A cable harness loops across a robot's elbow and must be held beside the gear housing there. Design the support between housing and clamp.

- The housing has a flat vertical face with two M8 threads, 40 mm apart on a level line. The first is the datum; the second lies at (40, 0), across and up.
- The face ends at 84 across.
- A motor flange stands on the same face, from 20.7 up, and reaches to 80 across.
- The clamp's middle lies at (206, -6), on the side away from the housing. Its foot is 105 high and 44 wide, with two M6 screws 84 apart, one above the other. The harness runs level.
- The moving loop weighs under 2 kg; allow 100 N in any direction.
- Dusty hall with coolant splash; 3,000 a year.

Everything lies in one plane, so a flat laser-cut plate does the job without a bend. What sets its thickness is a pull square to the plate, away from the housing, which the second screw has to hold. From that screw to the clamp is 166 mm, so 100 N gives 16.6 N m. The arm is 32 mm wide there, less the 9 mm hole, and at 7.94 mm thick it sees 69 MPa. At 3 mm it would see about 480 and yield.

The thickness also lets the two M6 clamp threads be cut straight into the plate, with no nuts behind.

The narrow part passes under the motor flange with 4.7 mm to spare. Beyond the motor the plate widens to a head 63 by 108 mm, which backs the clamp's whole foot. Two 9 mm holes take the M8 screws. S235 is strong enough, and powder coating keeps off coolant.

The part in CadQuery (millimetres):

```python
"""Elbow bracket. x runs across and y up, with the first M8 thread at (56, 210); the housing lies against z = 7.94, and the clamp on z = 0."""

import cadquery as cq

CLEAR = {8: 9}
CLAMP_BOLTS = [(-42, 0), (42, 0)]
ELBOW_BRACKET = 7.94  # sheet thickness
ELBOW_BRACKET_BOLTS, ELBOW_CLAMP = [(56, 210), (96, 210)], (262, 204)
ELBOW_BRACKET_OUTLINE = [(42, 194), (150, 194), (225, 150), (288, 150), (288, 258), (225, 258), (150, 226), (42, 226)]
ELBOW_CLAMP_HOLES = [(ELBOW_CLAMP[0] + v, ELBOW_CLAMP[1] + u) for u, v in CLAMP_BOLTS]

result = (
    cq.Workplane("XY")
    .polyline(ELBOW_BRACKET_OUTLINE)
    .close()
    .extrude(ELBOW_BRACKET)
    .edges("|Z")
    .fillet(5)
    .faces(">Z")
    .workplane(origin=(0, 0, 0))
    .pushPoints(ELBOW_BRACKET_BOLTS)
    .hole(CLEAR[8])
    .pushPoints(ELBOW_CLAMP_HOLES)
    .hole(6)  # M6 thread, right through
)
```
